- Needed: 120 a year, two per aircraft.
- Job: a side rail behind the horizontal seam of a cargo drone's pod. It backs the joint between hull and rear cover, and is the sill for a removable hatch.
- Datum: pod centreline, wing leading edge (y = 0, aft positive), seam plane (z = 0).
- It runs from the nose frame at y = -960 to the firewall at y = 631 mm.
- Pod outside half width at the seam: 146 mm at y = -950, 188 at -800, 198 at -600, 190 at -350, 178 at -50, 170 at 200, 158 at 470. The shell is 1.5 mm thick.
- On top, forward of y = -40: a foam seal that reaches 3 mm in from the rail's edge, and hatch screw blocks at y = -820 and -120 that need 12 mm of seat, starting 4 mm in.
- Hatch lift at 170 km/h: up to about 250 N a side.
- Damp air, -20 to +60 °C.

The rail curves in plan but lies in one plane. I therefore cut it to its curve from flat 6 mm plywood, with no bending and no spring-back to hold while the adhesive sets. Varnish slows the damp; the outer edge, the crossings with the frames and, on both faces, the seats of the screw blocks and of the hoop at the hatch's rear edge are masked from it, because the adhesive must grip bare wood. The seats left unused underneath are varnished after gluing.

Its outer edge follows the inside of the shell with a 0.1 mm glue line. The seam falls at mid-thickness, so hull and rear cover each get 3 mm of edge to bond to.

The width is 20 mm, measured across the pod. The seal and the screw block's seat use the first 16 mm, and about 4 mm of wood remains inboard of the block. Near the nose, where the pod narrows quickly, the strip is slightly slimmer square to its edge.

One symmetrical part, turned over, serves both sides. It has no holes or notches of its own; the frames are notched round it, so the strip runs unbroken for 1,591 mm.

The model, in CadQuery:

```python
"""Stringer."""

import math
import cadquery as cq

POD_WALL = 1.5
BOND = 0.1  # glue line
DRAFT = 2
PLY = 6
POD_MID = 444
POD = ((-1100, 0, 444, 444, 2.2), (-1084, 46, 393, 497, 2.3), (-1040, 93, 351, 545, 2.4), (-950, 146, 313, 598, 2.4),
       (-800, 188, 283, 652, 2.4), (-600, 198, 266, 682, 2.4), (-350, 190, 262, 686, 2.4), (-50, 178, 262, 684, 2.4),
       (200, 170, 262, 669, 2.4), (470, 158, 290, 638, 2.7), (640, 134, 322, 623, 3.2))
FRAME_Y = (-960, -446, 126, 446, 631)
STRINGER_W = 20


def sin(degrees):
    return math.sin(math.radians(degrees))


def cos(degrees):
    return math.cos(math.radians(degrees))


def tan(degrees):
    return math.tan(math.radians(degrees))


def crossing(function, a, b):
    """Where a function changes its sign between a and b."""
    first = function(a) > 0
    for _ in range(24):
        middle = (a + b) / 2
        a, b = (middle, b) if (function(middle) > 0) == first else (a, middle)
    return (a + b) / 2


def fairing_curves(rows):
    """Knots and slopes of curves through the rows that never overshoot; the knots crowd toward the nose, which rounds it."""
    knots = [math.sqrt(row[0] - rows[0][0]) for row in rows]
    rates = [[(v - u) / (q - p) for u, v in zip(a, b)] for a, b, p, q in zip(rows, rows[1:], knots, knots[1:])]
    return knots, [rates[0], *([2 * p * q / (p + q) if p * q > 0 else 0 for p, q in zip(a, b)] for a, b in zip(rates, rates[1:])), rates[-1]]


def station(rows, y):
    """Half width, bottom, top and fullness at y."""
    knots, slopes = fairing_curves(rows)
    u = math.sqrt(max(y - rows[0][0], 0))
    k = min(sum(knot <= u for knot in knots), len(knots) - 1) - 1
    h = knots[k + 1] - knots[k]
    t = (u - knots[k]) / h
    return [(1 + 2 * t) * (1 - t) ** 2 * a + t * (1 - t) ** 2 * h * p + t * t * (3 - 2 * t) * b + t * t * (t - 1) * h * q
            for a, b, p, q in zip(rows[k], rows[k + 1], slopes[k], slopes[k + 1])][1:]


def outside(rows, side, y, turn):
    """A point of a half shell; turn runs from 0 to 180, rim to rim. The pod parts level; the last line is for bodies that part upright, and is not used here."""
    half, low, high, n = station(rows, y)
    reach = (abs(cos(turn)) ** n + abs(sin(turn)) ** n) ** (-1 / n)
    u, v = cos(turn) * reach, sin(turn) * reach
    if rows is POD:
        rise = v * (high - POD_MID if side > 0 else POD_MID - low)
        return cq.Vector((half - rise * tan(DRAFT)) * u, y, POD_MID + side * rise)
    return cq.Vector(side * half * v, y, (low + high) / 2 + ((high - low) / 2 - half * v * tan(DRAFT)) * u)


def outward(rows, side, y, turn):
    here = outside(rows, side, y, turn)
    across = outside(rows, side, y, turn + 0.05) - here if turn % 180 else pull_of(rows, side) * cos(turn)
    return (outside(rows, side, y + 0.01, turn) - here).normalized().cross(across.normalized()).normalized() * (side if rows is POD else -side)


def surface(rows, side, y, turn, wall=0):
    """The point at y that lies wall under the outside, measured square to it."""
    source, spot = y, outside(rows, side, y, turn)
    for _ in range(3 if wall else 0):
        normal = outward(rows, side, source, turn)
        spot, source = outside(rows, side, source, turn) - normal * wall, y + wall * normal.y
    return cq.Vector(spot.x, y, spot.z)


def pull_of(rows, side):
    return cq.Vector(0, 0, side) if rows is POD else cq.Vector(side, 0, 0)


def pod_turn(y, z, wall=0):
    """The half and the turn at which the pod's left side passes the height z."""
    side = 1 if z > POD_MID else -1
    return side, y, crossing(lambda turn: surface(POD, side, y, turn, wall).z - z, 0, 90)


def pod_half_width(y, z, wall=0):
    return surface(POD, *pod_turn(y, z, wall), wall).x


def stringer_edge(y):
    return pod_half_width(y, POD_MID - PLY / 2, POD_WALL + BOND)


edge = [(stringer_edge(y), y) for y in (FRAME_Y[0] + (FRAME_Y[4] - FRAME_Y[0]) * i / 100 for i in range(101))]
inner = [(x - STRINGER_W, y) for x, y in edge]
stringer = (
    cq.Workplane("XY")
    .spline(edge)
    .lineTo(*inner[-1])
    .spline(inner[-2::-1], includeCurrent=True)
    .close()
    .extrude(PLY / 2, both=True)
)

result = stringer
```
